An owner removes this cover from a pool cleaner's top to lift out the outlet grille and clear the propeller. Origin: outlet axis at floor level; x across, y along travel.

- Fills an opening of 136.2 x 78.2 with 5 mm corners, flush with a crown 288 high, radii 255 along y and 560 across.
- Holds down the grille: flange 77 across, top at z 279, body 71 across above it, with a 2.4 mm key toward +x. The jet lifts it with up to 8 N.
- Below lies a flange, z 264 to 266.6, with slots 12.6 x 3 at x ±30, y ±33.4.
- Cable grommet at x −55: 19.5 neck, 21 head seated at z 282, grips a 2.6 wall. The cable's 19 mm plug must pass.
- Removed from above with a screwdriver blade at most; full sun.
- 20,000 a year.

Removal by the owner rules out screws, so four arms snap into the slots of the flange below. Each is 12 mm wide and 1.8 mm thick, with a 0.8 mm barb that slopes on both sides: it clicks in, and a firm pull draws it out again. That pull is estimated at 100 N, far above the jet's 8 N. A notch in one long edge takes the screwdriver blade.

Four hollow feet stand on the flange and set the height. A ring round the 71.6 mm outlet hole holds the grille's flange down, and a small recess takes its key. The cable hole is 19.5 mm, so the plug passes before the grommet goes in.

ASA keeps its colour in the sun. The cover is injection moulded with a 2.6 mm wall; a slide at each long side forms the barbs. It leaves a gap of 0.2 mm all round.

The part in FreeCAD (millimetres):

```python
"""Top cover. Snaps into the duct's flange from above, and is prised off to lift the grille and clear the impeller."""

import math
import FreeCAD as App
import Part
from FreeCAD import Vector

WALL = 2.6
SEAM = 0.4  # gap between the cleaner's larger covers; this one has half of it
DRAFT, RIB_DRAFT, PIN_DRAFT = 1.0, 0.6, 0.55
ST35 = (3.5, 2.8, 3.9, 7.4)
CABLE_X = -55
CROWN_Z, CROWN_ALONG, CROWN_ACROSS = 288, 255, 560
TOP_COVER = (68, 39, 5)  # half length, half width, corner radius
GRILLE_D = 71
GRILLE_Z = 277
GRILLE_KEY = 2.4
DUCT_FLANGE = 264
COVER_FEET, COVER_HOOKS = ([(s * x, t * y) for s in (-1, 1) for t in (-1, 1)] for x, y in ((45, 29), (30, 34)))
SNAP_W, SNAP_T, SNAP_BARB = 12, 1.8, 0.8  # the top cover's barbs slope, so that about 100 N draws it off
GROMMET_D = 21
GROMMET_Z = 282
GROMMET_NECK = 19.5  # the floating cable's plugs pass through this hole


def slope(degrees):
    return math.tan(math.radians(degrees))


def oblong(length, width, at, z):
    """A rectangular wire centred on at, at height z."""
    x, y = at
    corners = [Vector(x + i * length / 2, y + j * width / 2, z) for i, j in ((1, 1), (-1, 1), (-1, -1), (1, -1))]
    return Part.makePolygon(corners + corners[:1])


def prism(length, width, at, start, end, draft):
    """A rectangular block; it narrows from start to end by the draft."""
    inset = 2 * (end - start) * slope(draft)
    return Part.makeLoft([oblong(length, width, at, start), oblong(length - inset, width - inset, at, end)], True, True)


def rounded(length, width, radius, at, start, end):
    """A straight rectangular block with round upright edges."""
    box = Part.makeBox(length, width, end - start, Vector(at[0] - length / 2, at[1] - width / 2, start))
    return box.makeFillet(radius, [e for e in box.Edges if e.BoundBox.ZLength > 1])


def cone(at, start, end, d, draft):
    """A pin, boss or hole along Z, d across at its start; it narrows toward its end by the draft."""
    length = end - start
    return Part.makeCone(d / 2, d / 2 - length * slope(draft), length, Vector(at[0], at[1], start))


def polar(radius, degrees):
    return radius * math.cos(math.radians(degrees)), radius * math.sin(math.radians(degrees))


def dome(inset=0.0):
    """The crown of the cleaner's whole top, from which this cover is cut."""
    axis, way = Vector(0, 0, CROWN_Z - CROWN_ACROSS), Vector(0, 1, 0)
    centre, radius = CROWN_Z - CROWN_ALONG, CROWN_ALONG - inset
    y, z = polar(radius, 30)
    right, left = Vector(0, y, centre + z), Vector(0, -y, centre + z)
    crown = Part.BezierCurve()  # an arc of 120 degrees
    crown.setPoles([right, Vector(0, 0, centre + 2 * radius), left])
    crown.setWeight(2, 0.5)
    sides = Part.makePolygon([left, Vector(0, -y, 80), Vector(0, y, 80), right])
    profile = Part.Face(Part.Wire([crown.toShape()] + sides.Edges))
    profile.rotate(axis, way, -30)
    return profile.revolve(axis, way, 60)


cable, feet = (CABLE_X, 0), DUCT_FLANGE + WALL
arm = [(-SNAP_T / 2, -4), (0, -4), (SNAP_T / 2 + SNAP_BARB, -1.1), (SNAP_T / 2 + SNAP_BARB, -0.6), (SNAP_T / 2, 0), (SNAP_T / 2, 14),
       (SNAP_T / 2 + SNAP_BARB + 0.2, 14.2), (SNAP_T / 2 + SNAP_BARB + 0.3, 22), (-SNAP_T / 2 - 0.3, 22)]  # (y, z) from the flange's underside

half_length, half_width, corner = TOP_COVER
gap = SEAM / 4
cover = rounded(2 * (half_length - gap), 2 * (half_width - gap), corner - gap, (0, 0), 200, 300)
cover = cover.common(dome()).cut(dome(WALL))

# Feet and snap arms
inside = [cone(at, feet, 295, ST35[3], -RIB_DRAFT).cut(cone(at, feet, 295, 4.6, PIN_DRAFT)) for at in COVER_FEET]
for x, y in COVER_HOOKS:
    flanks = prism(SNAP_W, 10, (x, y), DUCT_FLANGE - 4, 295, -RIB_DRAFT)
    points = [Vector(x - SNAP_W, y + u * math.copysign(1, y), DUCT_FLANGE + v) for u, v in arm]
    profile = Part.Face(Part.makePolygon(points + points[:1]))
    inside.append(flanks.common(profile.extrude(Vector(2 * SNAP_W, 0, 0))))
inside += [cone((0, 0), GRILLE_Z + 2, 295, GRILLE_D + 5, -DRAFT), cone(cable, GROMMET_Z - WALL, 295, GROMMET_D + 3.4, -DRAFT)]
trim = dome(WALL / 2)
cover = cover.fuse([s.common(trim) for s in inside]).removeSplitter()

cover = cover.cut(cone((0, 0), GRILLE_Z, 295, GRILLE_D + 0.6, DRAFT))
cover = cover.cut(cone(cable, GROMMET_Z, 295, GROMMET_D + 0.4, -DRAFT))
cover = cover.cut(Part.makeCylinder(GROMMET_NECK / 2, 25, Vector(CABLE_X, 0, 270)))
cover = cover.cut(prism(7, GRILLE_KEY + 0.3, (GRILLE_D / 2 + 1.5, 0), GRILLE_Z + 1, GRILLE_Z + 4.8, DRAFT))  # for the grille's key
cover = cover.cut(rounded(10, 3, 0.8, (-45, half_width), 275, 295))  # a notch to prise it at

result = cover.removeSplitter()
Part.show(result)
```
